A large RF coil in a match network needs its turns held apart and in line. Three supports inside the coil do this, 120° apart; please design the one at which the winding lies centred between the end cheeks.

The coil is copper tube of 8 mm, wound to a mean radius of 58 mm, 16 turns at 10.5 mm pitch, about 1 kg in all. It arrives wound, so the support enters along the bore and then moves outward into place. The cheeks' inner faces are 180 mm apart. Each takes an M5 screw into the support's end, 44 mm from the coil's axis, and has a 50 mm window on that axis through which cooling air flows.

Expect about 130 °C at the tube and 0.6 kV peak between neighbouring turns at 3.2 MHz. We build 400 units a year, with one of these in each.

The support is a comb with 16 slots, milled from PEEK, which insulates at RF and bears 250 °C, well above the 130 °C expected. It is 180 mm long, 12 mm wide and 25 mm high.

The slots are 8.4 mm wide. Across 12 mm of comb the tube drifts sideways by 12 x 10.5 / 364 = 0.35 mm, because it is a helix, so a straight slot needs that much play. Teeth of 2.1 mm remain between the turns.

The slot floors lie 53.67 mm from the coil's axis. At that height the floor's two edges just touch the tube's inner radius of 54 mm. The teeth reach 60 mm, past the tube's centre line, so a turn cannot ride over them.

The comb's back stays 35 mm from the axis, 10 mm clear of the air window's edge. Between back and slots there are 18.7 mm of solid section, enough for an M5 thread 13 mm deep in each end.

The model, in CadQuery:

```python
"""Centred comb."""

import math
import cadquery as cq

SIDES = LEFT, RIGHT = -1, 1  # the comb's two ends; LF below marks the sizes of the coil
LF_TUBE = 8
LF_R = 58
LF_PITCH = 10.5
LF_TURNS = 16
COMB_W = 12
COMB_H = 25
COMB_L = 180
COMB_SLOT = LF_TUBE + 0.4
COMB_TOP = LF_R + 2
COMB_SCREW = 44
COMB_TAP = 13
COMB_ROOT = round(math.sqrt((LF_R - LF_TUBE / 2) ** 2 - (COMB_W / 2) ** 2), 2)

shift = 0

comb = cq.Workplane("XY", origin=(0, 0, COMB_TOP - COMB_H)).box(
    COMB_L, COMB_W, COMB_H, centered=(True, True, False)
)
slots = (
    cq.Workplane("XY", origin=(shift, 0, COMB_ROOT))
    .rarray(LF_PITCH, 1, LF_TURNS, 1)
    .rect(COMB_SLOT, COMB_W)
    .extrude(COMB_H)
)
comb = comb.cut(slots)
for s in SIDES:
    tap = (
        cq.Workplane("YZ", origin=(s * COMB_L / 2, 0, COMB_SCREW))
        .circle(2.5)
        .extrude(-s * COMB_TAP)
    )
    comb = comb.cut(tap)

result = comb
```
